In a wall printer, a lead screw pushes the print head's arm to and from the wall, and this part ties the screw's nut to the arm. Measured from the screw's axis, the arm's flat face is 21 mm to one side, with two 4.5 mm holes 22 mm apart across the screw's direction and 6 mm from the arm's end, while a fixed panel stands 23.8 mm away on the other side. The bronze nut has a 22 mm flange with screw holes on a 16 mm circle and a 10.2 mm spigot, 10 mm long; it pushes with 150 N, at most 300 N, and 300 machines are built a year.

The push acts 21 mm from the arm, so 300 N tries to tilt the block with 6.3 N m. A solid aluminium block, 34 × 32 × 12 mm, sawn from flat bar, takes that without bending noticeably.

The foot is faced, because it sets the screw's distance from the arm; a saw cut would force the nut sideways on the screw. Two M4 threads enter the foot 22 mm apart, at the middle of the 12 mm thickness. Prying over 6 mm, the worst push loads each with 6.3/0.006/2 = 525 N, which M4 holds easily.

A 10.5 mm bore clears the nut's spigot, so the nut can settle on the screw's line before its flange is tightened. Two M3 threads on the 16 mm circle hold it. The block ends 13 mm beyond the axis, 10.8 mm short of the panel.

CAD program (FreeCAD, mm):

```python
"""Nut block. Its origin is the screw's axis, on the nut's side."""

import FreeCAD as App
import Part
from FreeCAD import Vector

X = Vector(1, 0, 0)
Y = Vector(0, 1, 0)
SIDES = (-1, 1)
PITCH = {3: 0.5, 4: 0.7, 5: 0.8, 6: 1.0, 8: 1.25}
PLATE_T = 8
SLIDER_H = 13
SCREW_X = 42
NUT_BLOCK_T, NUT_BLOCK_H, NUT_BLOCK_HOLES, NUT_PCD = 12, 32, 22, 16


def drill(shape, points, way, d, depth):
    return shape.cut([Part.makeCylinder(d / 2, depth, Vector(*p), way) for p in points])


def tap(shape, points, way, size, depth):
    """Blind threads, drilled three pitches deeper."""
    shape = drill(shape, points, way, size, depth)
    return drill(shape, points, way, round(size - PITCH[size] + 0.001, 1), depth + 3 * PITCH[size])


NUT_SCREWS = [(s * NUT_PCD / 2, 0) for s in SIDES]

foot = SLIDER_H + PLATE_T - SCREW_X
block = Part.makeBox(13 - foot, NUT_BLOCK_T, NUT_BLOCK_H, Vector(foot, 0, -NUT_BLOCK_H / 2))
block = drill(block, [(0, 0, 0)], Y, 10.5, NUT_BLOCK_T)
block = drill(block, [(x, 0, z) for x, z in NUT_SCREWS], Y, 3, NUT_BLOCK_T)
block = tap(block, [(foot, NUT_BLOCK_T / 2, s * NUT_BLOCK_HOLES / 2) for s in SIDES], X, 4, 10)

result = block
Part.show(result)
```
